Job: hold a robot's cable harness at three places, so that the twist and pull of the moving joints don't reach the next stretch or the plugs.

- The harness is a flat bundle of cables and air hoses, at most 29 mm wide. It lies between 4.75 and 24 mm above the mounting face.
- It is wrapped in sponge rubber, which must be squeezed but must not crush the hoses.
- Each mounting face has two M4 threads, 54 mm apart, one on each side of the bundle. Cap screws are tightened from above.
- Room: 76 mm across the bundle and 32 mm above the face.
- The piece sits inside a clean-room arm, out of sight, and may be opened for service.
- Number needed: 1,200 a year.

A strap bent like a hat does this in one piece: two feet on the face, two legs and a roof. I take 1.5 mm stainless steel 304, which needs no coating that could flake in a clean room. It is laser cut, then bent at both feet and both shoulders.

Outside it is 37 mm wide and 29 mm high, which leaves 3 mm under the limit. Inside that gives 34 × 27.5 mm. The rubber round the bundle is then 2.5 mm thick at each side, 4.75 below and 3.5 above. The feet stop on the face, so the squeeze is set by the strap's height and not by the fitter.

The feet span 68 mm, with 4.5 mm holes at 54 mm pitch. A 7 mm screw head stands 5 mm clear of the leg, so it seats flat beyond the bend. The strap is 14 mm long along the harness.

CAD program (CadQuery, mm):

```python
"""Harness clamp."""

import cadquery as cq

CLEARANCE = {3: 3.4, 4: 4.5, 5: 5.5, 6: 6.6, 8: 9}
CLAMP = (37, 29, 14)
CLAMP_T = 1.5
CLAMP_PITCH = 54
CLAMP_FEET = 68

CLAMP_HOLES = [(CLAMP_PITCH / 2, 0), (-CLAMP_PITCH / 2, 0)]


def along(corners):
    """Picks the edges that run through the given corners, on both sides of the middle."""
    return lambda e: any(
        abs(abs(e.Center().x) - u) < 1e-3 and abs(e.Center().z - v) < 1e-3 for u, v in corners
    )


def hat_section(size, feet, t):
    w, h, foot = size[0] / 2, size[1], feet / 2
    outer = [(-foot, t), (-w, t), (-w, h), (w, h), (w, t), (foot, t)]
    inner = [(foot, 0), (w - t, 0), (w - t, h - t), (t - w, h - t), (t - w, 0), (-foot, 0)]
    return (
        cq.Workplane("XZ")
        .polyline(outer + inner)
        .close()
        .extrude(size[2] / 2, both=True)
        .edges("|Y")
        .filter(along([(w, h), (w - t, 0)]))
        .fillet(2 * t)
        .edges("|Y")
        .filter(along([(w, t), (w - t, h - t)]))
        .fillet(t)
    )


holes = (
    cq.Workplane("XY")
    .pushPoints(CLAMP_HOLES)
    .circle(CLEARANCE[4] / 2)
    .extrude(2 * CLAMP_T)
)

result = hat_section(CLAMP, CLAMP_FEET, CLAMP_T).cut(holes)
```
